A service opening in a robot's 3 mm aluminium deck is closed by a 3 mm cover that must lie flush, and this part holds the cover up and takes its screws. Measured from the machine's centre (x forward, y to the left), the opening's corners are at (31, -220.5), (223, -220.5), (277, -55.5) and (196, -55.5) mm. The edge between the second and third bows outward at R450.5. These corners are then rounded, the second at R15.5 and the others at R5.5, and the cover leaves 0.5 mm all round. Its four M3 screws sit at (45.6, -214.5), (216.3, -213.5), (270.2, -61.5) and (198.6, -61.5). The load is the cover and a hand's push. A mirrored opening on the other side needs one too, so 200 a year, used indoors. Hands and plugs must still pass through.

The cover is as thick as the deck, so a support lying flat against the deck's underside makes it flush without any bend or step. I make it a closed ring of the same 3 mm 5052 sheet, laser-cut, because it is welded to a 5052 deck and painted with it.

The ring is 20 mm wide. It reaches 7.5 mm under the deck outside the opening, which gives the welder an edge to work on, and 12 mm under the cover, which surrounds the screws and leaves the middle open for hands.

The screws go into M3 threads cut straight in the sheet: 3 mm is six turns at 0.5 pitch, enough for a cover that carries nothing. The holes go right through and neither face differs from the other, so the same piece turned over fits the mirrored opening.

CAD program (build123d, mm):

```python
"""Hatch ledge."""

from math import sqrt
from build123d import *

LENGTH = 600
WIDTH = 480
BOW_R = 470
BOW_X = LENGTH / 2 - BOW_R
SHEET = 3
V_TIP = 224
HATCH_MARGIN, HATCH_INNER_Y, HATCH_R, HATCH_CORNER_R, HATCH_SCREW_IN = 20, 56, 5, 15, 5.5
LEDGE_OUT, LEDGE_IN = 8, 12


def hatch_corners(inset):
    """The four corners of the right hatch: rear, outer, front, nose."""
    margin = HATCH_MARGIN + inset
    outer, inner, slope = WIDTH / 2 - margin, HATCH_INNER_Y + inset, V_TIP + margin * sqrt(2)
    bow = lambda y: BOW_X + sqrt((BOW_R - margin) ** 2 - y ** 2)
    return [(slope - outer, -outer), (bow(outer), -outer), (bow(inner), -inner), (slope - inner, -inner)]


def hatch_plan(inset):
    corners = hatch_corners(inset)
    with BuildSketch() as sketch:
        with BuildLine():
            Polyline(corners[2], corners[3], corners[0], corners[1])
            RadiusArc(corners[1], corners[2], HATCH_MARGIN + inset - BOW_R)
        make_face()
        fillet(sketch.vertices().sort_by_distance(corners[1])[0], max(HATCH_CORNER_R - inset, HATCH_R))
        fillet([sketch.vertices().sort_by_distance(corners[k])[0] for k in (0, 2, 3)], max(HATCH_R - inset, 3))
    return sketch.sketch


HATCH_SCREWS = [(x - 3 * (k == 1), y + (k == 1)) for k, (x, y) in enumerate(hatch_corners(HATCH_SCREW_IN))]

with BuildPart() as ledge:
    extrude(hatch_plan(-LEDGE_OUT) - hatch_plan(LEDGE_IN), SHEET, (0, 0, 1))
    with Locations(HATCH_SCREWS):
        Hole(3 / 2)

result = ledge.part
```
